A steel clamping band, 348 mm in outside radius, holds a transformer's lid and is drawn together by one M10 bolt across its 30 mm gap. Each end of the band needs a piece that takes the bolt's pull; the bolt runs at right angles to the radius through the gap's middle, 356 mm from the band's centre and at its mid-height, with washers 20 mm across under head and nut. A heavy hand on the spanner can bring the stainless bolt to its yield, about 26 kN, and 800 pieces a year go outdoors.

The bolt passes close over the band, so a solid block is enough. I saw it from 38.1 x 19.05 mm flat bar of S235 and drill it 11 mm for the bolt, which leaves play as the band's ends swing together.

The foot is mitred 6.1° and lies along the band. Each block starts 18 mm from the gap's middle, 3 mm behind the band's cut edge, which leaves a place for the weld.

Its length of 38.1 mm runs along the bolt, for two reasons. The pull acts 10 mm above the foot and tips the block: 26,000 x 10 / (19.05 x 38.3² / 6) = 56 MPa in the block at yield of the bolt. And at the far end the band has curved away to 12.5 mm below the bolt's axis, so the washer clears it. At the near end there are only 8.5 mm, and the washer would foul.

The block is held only by the weld round its foot, which works harder than the block. The band's back is flat for only 13 mm of its height, and the block is 19.05 mm thick. With the square edges drawn here, a 3 mm fillet along the sides would run off the band's rounded edges and be only about 1 mm thick, and at the far end it would stand in the washer's place. So the foot must change: it needs a 3 mm bevel at 45° along both sides and the far end, filled with weld and ground flush at the far end. The near end gets a 3 mm fillet.

Counted as 2.1 mm thick round the 35.3 x 13 mm that the bevels leave of the foot, the weld takes 26,000 x 10 / (2.1 x (35.3² / 3 + 13 x 35.3)) = 142 MPa from the tipping and 26,000 / (2.1 x 2 x (35.3 + 13)) = 128 MPa from the pull along the foot. Together that is 191 MPa, and 208 MPa is allowed on S235.

Above the axis 11 mm of steel back the washer.

CAD program (CadQuery, mm):

```python
"""Band lug.

The origin is on the bolt's axis at the block's near end, 18 mm from the gap's middle;
x runs along the bolt, away from the gap, and y outward from the band.
"""

import math
import cadquery as cq


def cos(degrees):
    return math.cos(math.radians(degrees))


def tan(degrees):
    return math.tan(math.radians(degrees))


BAND_R = 348
BAND_LUG_X, BAND_LUG_L, BAND_LUG_T, BAND_LUG_TIP = 18, 38.1, 19.05, 11
BAND_BOLT_AT = 356
BAND_BOLT_HOLE = 11
BAND_LUG_MITRE = math.degrees(math.asin((BAND_LUG_X + BAND_LUG_L / 2) / BAND_R))
BAND_LUG_FOOT = BAND_R * cos(BAND_LUG_MITRE) - BAND_BOLT_AT


slant = BAND_LUG_L / 2 * tan(BAND_LUG_MITRE)
lug = (
    cq.Workplane("XY")
    .polyline([
        (0, BAND_LUG_FOOT + slant),
        (BAND_LUG_L, BAND_LUG_FOOT - slant),
        (BAND_LUG_L, BAND_LUG_TIP),
        (0, BAND_LUG_TIP),
    ])
    .close()
    .extrude(BAND_LUG_T / 2, both=True)
)
bolt_hole = cq.Workplane("YZ").circle(BAND_BOLT_HOLE / 2).extrude(BAND_LUG_L)

result = lug.cut(bolt_hole)
```
